Where a robot's main cable enters the junction box on its elbow, the box wall has an open notch 46 mm wide and 34 mm deep, and the space round the cable has to be closed against spatter and dust. The wall is about 7 mm thick, and the 13 mm sleeved cable crosses it at 45° in the plane of the notch floor, mid-width, with its centre 8.5 mm above that floor. A flat lid with a gasket closes the notch's open side, the cable is already in place when this part goes in, and 1,500 a year are needed.

Since the cable is already laid, the part must straddle it. A U-shaped piece of 6 mm chloroprene sheet slips over from the open side and is glued into the notch. Chloroprene bears weather, oil and the odd spark, and a rule die cuts the shape in one stroke.

The outside is 46 by 34 mm, so it fills the notch and ends flush with the rim, where the lid's gasket presses on it. At 6 mm thick it stays within the wall.

Crossing at 45°, the 13 mm sleeve takes up 18.4 mm of width, and moves sideways another 6 mm through the sheet's thickness. The slot is 30 mm wide and 20 mm deep with 10 mm corner radii, which leaves nearly 3 mm each side and 5 mm above. The cable can shift without rubbing through its sleeve. The cost is a gap round it: about 370 mm² in all, 2 mm high under the sleeve and up to 9 mm wide beside it at each face. Left open, it would pass spatter as well as dust. So once the bung is glued in, the gap is filled with soft neutral-cure silicone round the sleeve, through the full 6 mm of the slot, about 2.2 cm³. That closes the box, and gives as the cable shifts. The silicone cures inward from both faces at about 2 mm a day, so the lid stays off and the elbow still for a day and a half. To renew the cable, the fill is cut out and laid afresh.

The model, in build123d:

```python
"""Trunk bung. X runs across the notch, with its mid-width at -105; Y runs from the notch floor at 112 to the rim at 146; Z runs through the sheet."""

from build123d import *

BUNG = 6
JUNCTION_PAD = 112
JUNCTION_BACK = 146
TRUNK_NOTCH = (-128, -82)
CUT = Mode.SUBTRACT


def place(way, level=0, at=(0, 0)):
    """The plane at that level whose normal points the given way, such as "-Y"."""
    k = "XYZ".index(way[-1])
    normal = [(-1 if way[0] == "-" else 1) * (i == k) for i in range(3)]
    return Plane((*at[:k], level, *at[k:]), x_dir=(1, 0, 0) if k else (0, 1, 0), z_dir=normal)


def across(axis, level):
    return place("-Y" if axis[-1] == "Y" else axis[-1], level)


def outline(points, plane=Plane.XY):
    """A closed sketch through (u, v) or (u, v, corner radius)."""
    with BuildSketch(plane, mode=Mode.PRIVATE) as sketch:
        with BuildLine():
            Polyline([p[:2] for p in points], close=True)
        make_face()
        for u, v, radius in (p for p in points if len(p) > 2 and p[2]):
            fillet(sketch.vertices().sort_by_distance((u, v, 0))[0], radius)
    return sketch.sketch


def prism(axis, points, a, b, mode=Mode.ADD):
    return extrude(outline(points, across(axis, min(a, b))), abs(b - a), dir=place(axis[-1]).z_dir, mode=mode)


def rod(axis, d, a, b, at=((0, 0),), mode=Mode.ADD):
    with Locations(*[place(axis, (a + b) / 2, p) for p in at]):
        Cylinder(d / 2, abs(b - a), mode=mode)


def flat_piece(points, thickness, *holes):
    """A flat blank with holes given as (diameter, places)."""
    with BuildPart() as blank:
        prism("Z", points, 0, thickness)
        for d, at in holes:
            rod("Z", d, 0, thickness, at, CUT)
    return blank.part


# Soft silicone fills the slot round the trunk once the bung is glued in; it is not drawn
TRUNK_BUNG = [(TRUNK_NOTCH[0], JUNCTION_PAD), (-120, JUNCTION_PAD), (-120, 132, 10), (-90, 132, 10), (-90, JUNCTION_PAD),
              (TRUNK_NOTCH[1], JUNCTION_PAD), (TRUNK_NOTCH[1], JUNCTION_BACK), (TRUNK_NOTCH[0], JUNCTION_BACK)]

result = flat_piece(TRUNK_BUNG, BUNG)
```
